- Lid of the sealed pod that holds a pool robot's battery and electronics, 3 m under water.
- Datum: centre of the sealing face; x along, z up.
- Body: inside 164 x 82 mm at the top, flange 194 x 112 mm, seal line 171 x 89 mm. Screws of 2.9 mm come from below, reaching z = 9, at x = ±24 and ±72, y = ±51.5, and at x = ±92.5, y = ±20.
- The pod hangs by 3.5 mm screws at (±48, ±63).
- Circuit board, 114 x 56 mm, top face at z = 18, screws at (±52, ±23).
- Battery: foam pads, 3 mm thick, on its top at z = -22.6, y = ±30; to be held down.
- Charging socket: M12 with flats 11 mm apart, at x = -7, z = 63. A cap grips a 20 mm neck round it, up to z = 78.
- Lamp rod, 4 mm, at (13, -19), its collar glued on at z = 54.
- Above z = 15 the lid passes through a window of 130 x 72 mm.
- 30 kPa from outside; the same from inside for a leak test, through a port in the lid.
- 40,000 a year.

Lithium cells inside ask for a flame-retardant grade, so I take PC-ABS V0, injection moulded and parted at the sealing face. The walls are 3 mm, the tower's 2.6 mm and the neck's about 2.5 mm. The largest flat, the crown's roof of 120 x 62 mm, sees about 6 MPa at 30 kPa.

The leak test lifts the lid with 171 x 89 mm x 0.03 MPa = 457 N, or 38 N a screw. The 12 bosses lie outside the seal and are blind, so no screw opens a path for water.

A raised crown, 126 x 68 mm, gives the board room. The board hangs from four bosses, so it can be wired with the lid lying upside down. From the crown a 27 mm tower carries the socket up to z = 63 and ends in the cap's neck. The port is an M5 thread in a boss of its own.

Two ribs reach down and squeeze the foam pads by about 30%. Short lips inside the body's walls locate the lid while it is screwed down.

The model, in CadQuery:

```python
"""Pod lid. The sealing face, the brief's datum, lies at z = pod_top = 134 here. lamp_at counts x from the robot's middle, which lies at x = -pump_x."""

import math
import cadquery as cq

pump_x = 7
pilot_s = 2.3
boss_s = 6.6
clear_l = 3.9
lamp_at = (20, -19)
lamp_d = 4
pod_wall = 3
pod_l = 164
pod_w = 82
pod_floor = 74
pod_top = 134
flange_l = 194
flange_w = 112
lid_screws = [(x, y) for x in (-72, -24, 24, 72) for y in (-51.5, 51.5)] + [(x, y) for x in (-92.5, 92.5) for y in (-20, 20)]
pod_ears = [(x, y) for x in (-48, 48) for y in (-63, 63)]
lid_l, lid_w, lid_top = 126, 68, 163
tower_d, tower_top, neck_d, neck_top = 27, 197, 20, 212
test_x, test_d, test_z, lamp_seat_z = -44, 5, 172, 188
cell_d = 18
cell_pitch = 18.4
sleeve = 0.5
pad_t = 3
pack_h = cell_pitch + cell_d + 2 * sleeve
board_z = 152
board_screws = [(x, y) for x in (-52, 52) for y in (-23, 23)]


def slope(degrees):
    return math.tan(math.radians(degrees))


def turned(*profile):
    """A body of revolution about z through the points (radius, z)."""
    return cq.Workplane("XZ").polyline(profile).close().revolve(360, (0, 0, 0), (0, 1, 0))


def post(d, z0, z1, draft=0.75):
    """A round post, d across at z0, that narrows toward z1."""
    return turned((0, z0), (d / 2, z0), (d / 2 - abs(z1 - z0) * slope(draft), z1), (0, z1))


def bore(d, mouth, end, lead=0.4, draft=0.6):
    """A cored hole, d across at its end, with a lead-in at its mouth."""
    way, r = math.copysign(lead, end - mouth), d / 2 + (abs(end - mouth) - lead) * slope(draft)
    return turned((0, mouth), (r + lead, mouth), (r, mouth + way), (d / 2, end), (0, end))


def pilot(d, mouth, end):
    """The hole for a thread-forming screw, d across at its mouth."""
    return bore(d - 2 * abs(end - mouth) * slope(0.55), mouth, end, draft=0.55)


def block(length, width, corner, z0, z1, draft=1.0):
    """A block with round corners, of these sizes at z0, that narrows toward z1."""
    sections = []
    for z, less in ((z0, 0), (z1, abs(z1 - z0) * slope(draft))):
        section = cq.Sketch().rect(length - 2 * less, width - 2 * less)
        if corner:
            section = section.vertices().fillet(corner - less).reset()
        sections.append(section.moved(cq.Location((0, 0, z))))
    return cq.Workplane("XY").placeSketch(*sections).loft(ruled=True)


def placed(body, points):
    """Copies of the body, moved to each of the points (x, y)."""
    return cq.Workplane("XY").pushPoints(points).eachpoint(lambda loc: body.val().moved(loc))


def make_pod_lid():
    top, under = pod_top + pod_wall, lid_top - pod_wall
    lid = (
        cq.Workplane("XY", origin=(0, 0, pod_top))
        .rect(flange_l, flange_w)
        .extrude(pod_wall)
        .edges("|Z")
        .fillet(14)
        .pushPoints([(x, y - math.copysign(5, y)) for x, y in pod_ears])
        .slot2D(20, 10, 90)
        .extrude(pod_wall)
    )
    crown = block(lid_l, lid_w, 7, top - 1, lid_top).faces(">Z").edges().fillet(2.5)
    lid = lid.union(crown)

    # port tower and neck
    tower = turned(
        (0, under),
        (tower_d / 2 + 0.5, under),
        (tower_d / 2, tower_top - 1),
        (tower_d / 2 - 1, tower_top),
        (neck_d / 2 + 0.15, tower_top),
        (neck_d / 2, neck_top - 0.6),
        (neck_d / 2 - 0.6, neck_top),
        (7.7, neck_top),
        (7.5, tower_top),
        (0, tower_top),
    )
    lid = lid.union(placed(tower, [(-pump_x, 0)]))
    lid = lid.cut(placed(post(tower_d - 4.2, under - 1, tower_top - pod_wall), [(-pump_x, 0)]))

    # DC socket M12 with two flats
    seat = cq.Workplane("XY", origin=(-pump_x, 0, tower_top))
    socket = seat.circle(6.1).extrude(-pod_wall)
    flats = cq.Workplane("XY", origin=(-pump_x, 0, tower_top)).rect(14, 11.2).extrude(-pod_wall)
    lid = lid.cut(socket.intersect(flats))

    lid = lid.cut(block(lid_l - 2 * pod_wall, lid_w - 2 * pod_wall, 4, pod_top, under))

    # lips that locate the lid
    lip_y, lip_x = (pod_w - 2.4) / 2, (pod_l - 2.4) / 2
    lid = lid.union(placed(block(40, 1.8, 0, pod_top + 1, pod_top - 3, 4), [(0, -lip_y), (0, lip_y)]))
    lid = lid.union(placed(block(1.8, 40, 0, pod_top + 1, pod_top - 3, 4), [(-lip_x, 0), (lip_x, 0)]))

    # ribs that press the pack's pads
    rib_y = (lid_w - 3) / 2
    rib = block(50, 2, 0, pod_top + 1, pod_floor + pack_h + pad_t * 0.7)
    lid = lid.union(placed(rib, [(0, -rib_y), (0, rib_y)]))

    lid = lid.union(placed(post(boss_s, top - 1, pod_top + 12), lid_screws))
    lid = lid.cut(placed(pilot(pilot_s, pod_top, pod_top + 10), lid_screws))

    ear_hole = cq.Workplane("XY", origin=(0, 0, pod_top)).cylinder(2 * pod_wall + 1, clear_l / 2)
    lid = lid.cut(placed(ear_hole, pod_ears))

    lid = lid.union(placed(post(boss_s, under + 1, board_z), board_screws))
    lid = lid.cut(placed(pilot(pilot_s, board_z, board_z + 9), board_screws))

    lamp = [(lamp_at[0] - pump_x, lamp_at[1])]
    lid = lid.union(placed(post(lamp_d + 5.4, lid_top - 1, lamp_seat_z, 0.6), lamp))
    lid = lid.cut(placed(bore(lamp_d + 0.1, lamp_seat_z, under), lamp))

    # leak-test port, M5
    lid = lid.union(placed(post(test_d + 6, lid_top - 1, test_z), [(test_x, 0)]))
    lid = lid.cut(placed(post(test_d, test_z, under, 0), [(test_x, 0)]))
    return lid


result = make_pod_lid()
```
